Wet gels lie on a glass pane above live UV lamps. This lid carries the pane and closes the lamp box, which is a drawer with 205 mm of travel. x is from the centre line, y from the cabinet's front, z from the bench, drawer shut.
- Box: x = ±174, y = 6 to 260, top at z = 112. M3 threads in its sides at y = 40 and 180, z = 104.
- A hood's flange, 1.2 thick, lies on the box's rear wall up to z = 106.
- Fixed slide rails begin at x = ±176.7 and reach z = 99.
- Pane 272 x 222, centred at y = 137; 260 x 210 of it must stay clear. A bedding frame of 288 x 238 surrounds it.
- Overflowing buffer must not enter the box, nor UV escape at the edges.
- People lean on the front edge with 30 N.
- The lid comes off to change tubes.
- The lamps run on mains. The box is earthed, and the lid must be earthed to it.
- 250 a year.

Buffer that runs off the pane has to fall outside the box, so the lid is a shallow tray turned upside down. Its skirt hangs 14.5 mm below the box's top on all four sides, which also hides the joint from the lamps. It is 1.5 mm DC01 steel, laser cut and bent, with corners welded shut against drips, then powder coated.

Space at the sides is tight. With 0.3 mm of play and the 1.5 mm sheet, the skirt ends at x = ±175.8, 0.9 mm from the rails. Front and rear have 1.5 mm of play, because the hood's flange must fit inside the skirt.

The opening is the clear area, 260 x 210 mm. It leaves a 6 mm ledge under the pane's edge, and the bedding frame lies wholly on steel.

A push on the front edge acts at most 3 mm ahead of the box's front wall, which carries it. The 3.4 mm screw holes are in the sides. With the drawer out, even the rear pair stands 25 mm in front of the cabinet. Each screw needs a toothed lock washer under its head, which bites through the lid's coat and earths it to the box; without them the coat could leave the lid unearthed.

The part in FreeCAD (millimetres):

```python
"""Box lid. Drawn face down. Its skirt hangs outside the box all round, so that spills drip clear.

The origin is the middle of the top face, at y = 133 and z = 113.5 in the cabinet; z here runs downward from it.
"""

import math
import FreeCAD as App
import Part
from FreeCAD import Vector

plate = 1.5
clear3 = 3.4
box_half = 174
box_front = 6
box_back = 260
box_top = 112
box_y = (box_front + box_back) / 2
axis_y = 137
lit = (260, 210)
lid_skirt = 16
lid_play = 0.3
lid_screws, lid_screw_z = (40, 180), 104  # in the sides, where they come out with the drawer


def folded(t, half, high):
    """The section, in the XZ plane, of a sheet with both sides folded up; inside radius t."""
    bend = half - 2 * t
    inner = half - t

    def line(x1, z1, x2, z2):
        return Part.LineSegment(Vector(x1, 0, z1), Vector(x2, 0, z2)).toShape()

    def arc(s, r):
        k = r * math.sqrt(0.5)
        return Part.Arc(
            Vector(s * (bend + r), 0, 2 * t),
            Vector(s * (bend + k), 0, 2 * t - k),
            Vector(s * bend, 0, 2 * t - r),
        ).toShape()

    return Part.Face(Part.Wire([
        line(-half, high, -half, 2 * t),
        arc(-1, 2 * t),
        line(-bend, 0, bend, 0),
        arc(1, 2 * t),
        line(half, 2 * t, half, high),
        line(half, high, inner, high),
        line(inner, high, inner, 2 * t),
        arc(1, t),
        line(bend, t, -bend, t),
        arc(-1, t),
        line(-inner, 2 * t, -inner, high),
        line(-inner, high, -half, high),
    ]))


def block(length, width, z0, z1, x=0, y=0):
    return Part.makeBox(length, width, z1 - z0, Vector(x - length / 2, y - width / 2, z0))


def tray(t, x, y, high):
    """Four walls folded up from a floor."""
    sides = folded(t, x, high).translated(Vector(0, 2 * t - y, 0)).extrude(Vector(0, 2 * (y - 2 * t), 0))
    ends = folded(t, y, high).translated(Vector(0, 2 * t - x, 0)).extrude(Vector(0, 2 * (x - 2 * t), 0))
    ends = ends.rotated(Vector(0, 0, 0), Vector(0, 0, 1), 90)
    # The corners close to 0.2 and are TIG welded tight; their beads are not drawn
    walls = [block(2 * x, t, 3 * t, high, y=s * (y - t / 2)) for s in (-1, 1)]
    walls += [block(t, 2 * (y - t - 0.2), 3 * t, high, x=s * (x - t / 2)) for s in (-1, 1)]
    return sides.multiFuse([ends] + walls).removeSplitter()


lid = tray(plate, box_half + lid_play + plate, box_back - box_y + 2 * plate, lid_skirt)

window = block(*lit, 0, plate, y=axis_y - box_y)
window = window.makeFillet(2, [e for e in window.Edges if e.BoundBox.ZLength > plate / 2])

holes = [
    Part.makeCylinder(
        clear3 / 2,
        4,
        Vector(s * (box_half + 1) - 2, y - box_y, box_top + plate - lid_screw_z),
        Vector(1, 0, 0),
    )
    for s in (-1, 1)
    for y in lid_screws
]

result = lid.cut([window] + holes).removeSplitter()
Part.show(result)
```
